A double-acting air cylinder in a small gripper needs its piston, 3,000 a year. The datum is the rear face, against which a ring magnet of 28 × 18 mm rests.
- Bore 32 mm, sealed by a 28 × 2 O-ring; air to 0.7 MPa on either side.
- Rod: 9.96 mm across, its end 0.3 mm ahead of the datum, sealed by a 9.5 × 1.5 O-ring. An M5 screw clamps it from behind with about 3,000 N.
- Magnet holder: centred and clamped by the same screw. It offers a 13 mm recess whose floor lies 1.2 mm behind the datum.
- Bumper: a soft ring 24 mm across and 1.5 mm thick on the front face, with a 13.8 mm bore and a gripping lip 0.65 mm thick.
- End wall: 12.2 mm ahead of the datum at rest; at least 6.1 mm of travel is needed.

Travel and bumper leave 12.2 − 6.1 − 1.5 = 4.6 mm for the piston's thickness; it gets 4.5 mm. That takes the 2.5 mm seal groove with a land on each side. The groove's floor is 28.6 mm across and squeezes the 2 mm cord by 15%.

All features are round, so the piece is turned from 6061-T6 bar, with rim and rod socket in one chucking to keep them concentric. It is then anodised. The rim is 31.92 mm, 0.08 mm under the bore.

A pilot 12.9 mm across and 1.2 mm long centres the holder. The screw clamps a web 1.5 mm thick between holder and rod. A groove in the rod's socket takes the small O-ring, which keeps air from crossing along the screw.

In front, a 14 mm boss with a 14.8 mm barb holds the bumper without glue. It is 1.2 mm high, 0.3 mm below the bumper's face, so the soft ring meets the wall first.

The part in CadQuery (millimetres):

```python
"""Piston."""

import cadquery as cq

EDGE = 0.3
PISTON_GROOVE = (28.6, 2.5)
ROD_GROOVE = (12.5, 1.85)
ROD_HOLE_D = 10
PILOT_D = 12.9
PILOT_H = 1.2
STACK_HOLE_D = 5.5
PISTON_D, PISTON_H, PISTON_WEB = 31.92, 4.5, 1.5
TAIL_LAND = 1.6  # from the rod's end to its seal's groove
BOSS_D, BOSS_H, BARB_D, BARB_H = 14, 1.2, 14.8, 0.5  # the bumper snaps over this boss
SOCKET_Z = PISTON_WEB - PILOT_H
TAIL_SEAL_Z = SOCKET_Z + TAIL_LAND + ROD_GROOVE[1] / 2
Z_AXIS = ((0, 0, 0), (0, 1, 0))  # in the XZ workplane's coordinates


def half_section(*points):
    """A closed outline of (radius, height) points, ready to revolve about Z."""
    return cq.Workplane("XZ").polyline(points).close()


piston = cq.Workplane("XY").circle(PISTON_D / 2).extrude(PISTON_H).edges("%CIRCLE").chamfer(EDGE)
groove = (
    cq.Workplane("XY")
    .workplane(offset=PISTON_H / 2)
    .circle(PISTON_D)
    .circle(PISTON_GROOVE[0] / 2)
    .extrude(PISTON_GROOVE[1] / 2, both=True)
)
piston = piston.cut(groove)

# Pilot for the magnet holder
pilot = cq.Workplane("XY").circle(PILOT_D / 2).extrude(-PILOT_H).faces("<Z").edges().chamfer(EDGE)
piston = piston.union(pilot)

# Boss with a barb for the bumper
top, boss, barb = PISTON_H + BOSS_H, BOSS_D / 2, BARB_D / 2
piston = piston.union(
    half_section((0, PISTON_H), (boss, PISTON_H), (boss, top - BARB_H), (barb, top - BARB_H),
                 (barb, top - EDGE), (barb - EDGE, top), (0, top)).revolve(360, *Z_AXIS)
)

# Socket for the rod's tail, with the groove for its seal
hole, socket = STACK_HOLE_D / 2, ROD_HOLE_D / 2
piston = piston.cut(
    half_section((0, -PILOT_H), (hole, -PILOT_H), (hole, SOCKET_Z), (socket, SOCKET_Z), (socket, top - EDGE),
                 (socket + EDGE, top), (0, top)).revolve(360, *Z_AXIS)
)
seal_groove = (
    cq.Workplane("XY")
    .workplane(offset=TAIL_SEAL_Z)
    .circle(ROD_GROOVE[0] / 2)
    .extrude(ROD_GROOVE[1] / 2, both=True)
)
piston = piston.cut(seal_groove)

result = piston
```
